A 560 kg wafer machine needs the floor of its steel tube frame, 60 a year; it fills the opening x 25 to 1412, y ±483 mm (from the frame's rear face and centre line) and carries wiring posts. Four M16 levellers, each in a DIN 929 weld nut on top of the floor with a lock nut below, both 24 mm wide, bear it at x 100/1366, y ±400, beside the frame's feet; M5 screws from above hold a 19 kg transformer (x 253/407, y -152/12), a small one (x 320, y 53/137), a doubler (x 510, y -152/12), their cage (x 250/570, y -220/180) and two pump lines (x 68/153, y 257/321; x 68/633, y -351/-287). Filtered air, about 0.15 m³/s, leaves downward around x 1190, cooling air enters around x 810, and a water hose is tied down at x 420/690, y 230.

The floor bears the levellers, holds heavy gear and passes two air streams. I cut it by laser from 5 mm S235 and drill and tap it; it is welded into the frame and powder-coated with it.

The levellers set the thickness. Evenly set, each carries 560 x 9.81 / 4 = 1370 N, at most 75 mm from an end tube. Spread at 45° from the 24 mm nut, the load bends a strip 174 mm wide: 1370 x 75 / (174 x 5² / 6) = 142 MPa. At 3 mm it would be 394 MPa, above the steel's 235. While it is being levelled, the machine can stand on two diagonal levellers, with 2750 N each; the strip alone would then see 284 MPa. But the pan is one wide sheet, and a point load F near its welded edge bends that edge with at most F / π per mm: 2750 / π x 6 / 5² = 210 MPa, which holds with little to spare. The 5 mm also give an M5 thread six turns, so the gear's screws need no nuts under the floor.

The filtered air leaves by 21 slots of 16 x 180 mm, together 0.060 m², at 0.15 / 0.060 = 2.5 m/s. Cooling air enters by 24 slots of 10 x 160 mm. Two pairs of small slots take the hose's ties.

The levellers' holes are 19 mm. An M16 stud alone would pass through 18 mm, but the weld nut centres itself with a collar of 18.8 mm, which is 0.8 mm too large for that.

The part in CadQuery (millimetres):

```python
"""Floor pan."""

import cadquery as cq

TUBE = 25
HALF_W = 508  # centre line to the frame's side
INNER_W = HALF_W - TUBE
FRAME_L = 1437
FRONT_X = FRAME_L - TUBE  # rear face of the front posts
PAN_T = 5
CHAMBER_X = 255
LOCK_ARM_X = 675


def rectangle(length, width):
    """Corner points, anticlockwise about the origin: an outline or a hole pattern."""
    return [(-length / 2, -width / 2), (length / 2, -width / 2), (length / 2, width / 2), (-length / 2, width / 2)]


def grid(pitch_u, pitch_v, count_u, count_v):
    return [((i - (count_u - 1) / 2) * pitch_u, (k - (count_v - 1) / 2) * pitch_v) for i in range(count_u) for k in range(count_v)]


def moved(points, du, dv):
    return [(u + du, v + dv) for u, v in points]


def slots(length, width, r, at):
    """Cutters through the pan about the given points, with corners of radius r."""
    return cq.Workplane("XY").pushPoints(at).rect(length, width).extrude(PAN_T).edges("|Z").fillet(r)


FOOT_DEPTH = 80
LEVELLERS = [(x, side * (HALF_W - FOOT_DEPTH - 28)) for x in (100, 1366) for side in (-1, 1)]
WATER_LANE_Y, WATER_TIE_X, TIE_SLOT = 230, (420, 690), (8, 5)  # the water's supply is tied to the pan, beside the cage
LOCK_HALF = 210
ROUGHING_X = 60
STUB_L = 40
CHAMBER_SIZE = 360
CHAMBER_HALF = CHAMBER_SIZE / 2
KF_GAP = 3.9
KF_LEG = 65
PIPE_BEND_R = 100
VALVE_REACH = STUB_L + KF_GAP + KF_LEG
FORELINE_Y = (CHAMBER_HALF + VALVE_REACH, -LOCK_HALF - VALVE_REACH)
FORELINE_X = (CHAMBER_X, LOCK_ARM_X + ROUGHING_X)
PIPE_FEET = [[(x, y) for x in (50, top - PIPE_BEND_R - 20)] for top, y in zip(FORELINE_X, FORELINE_Y)]
PIPE_FOOT_SCREWS = moved(grid(0, 64, 1, 2), 18, 0)


def pipe_foot_screws(k):
    return [spot for at in PIPE_FEET[k] for spot in moved(PIPE_FOOT_SCREWS, *at)]


HV_GEAR = {
    "Plate transformer": ("leakage transformer 208 V to 2300 V, 2 kVA", 170, 150, 170, 19000, "blackened steel", [(-80, -50)]),
    "Filament transformer": ("filament transformer 208 V to 3.3 V, 40 VA, with primary fuse and high-voltage insulation", 80, 70, 85, 1800, "blackened steel", [(-90, 115)]),
    "Doubler": ("voltage doubler: capacitor 1.2 uF 2500 V with bleeder, diode 15 kV", 90, 150, 120, 1100, "aluminium", [(100, -50)]),
}
CAGE = (410, -20)
CAGE_W = 380
CAGE_SCREWS = rectangle(320, CAGE_W + 20)


def feet(gear, u=0, v=0):
    """Four screws, or two on the middle line of a narrow unit."""
    return moved(grid(gear[1] - 16, gear[2] + 14, 2 if gear[1] > 160 else 1, 2), u, v)


def all_feet(table):
    return [spot for gear in table.values() for at in gear[-1] for spot in feet(gear, *at)]


def pan_screws():
    return moved(all_feet(HV_GEAR) + CAGE_SCREWS, *CAGE) + pipe_foot_screws(0) + pipe_foot_screws(1)


result = (
    cq.Workplane("XY")
    .box(FRONT_X - TUBE, 2 * INNER_W, PAN_T, centered=(False, True, False))
    .translate((TUBE, 0, 0))
    .cut(slots(16, 180, 6, moved(grid(40, 240, 7, 3), 1190, 0)))  # the clean air's way out
    .cut(slots(10, 160, 4, moved(grid(25, 200, 8, 3), 810, 0)))  # cooling air inlet
    .cut(slots(*TIE_SLOT, 2, [spot for x in WATER_TIE_X for spot in moved(grid(0, 14, 1, 2), x, WATER_LANE_Y)]))
    .faces(">Z")
    .workplane(origin=(0, 0, 0))
    .pushPoints(LEVELLERS)
    .hole(19)  # the weld nuts' collars, 18.8, centre themselves here
    .faces(">Z")
    .workplane(origin=(0, 0, 0))
    .pushPoints(pan_screws())
    .hole(5)
)
```
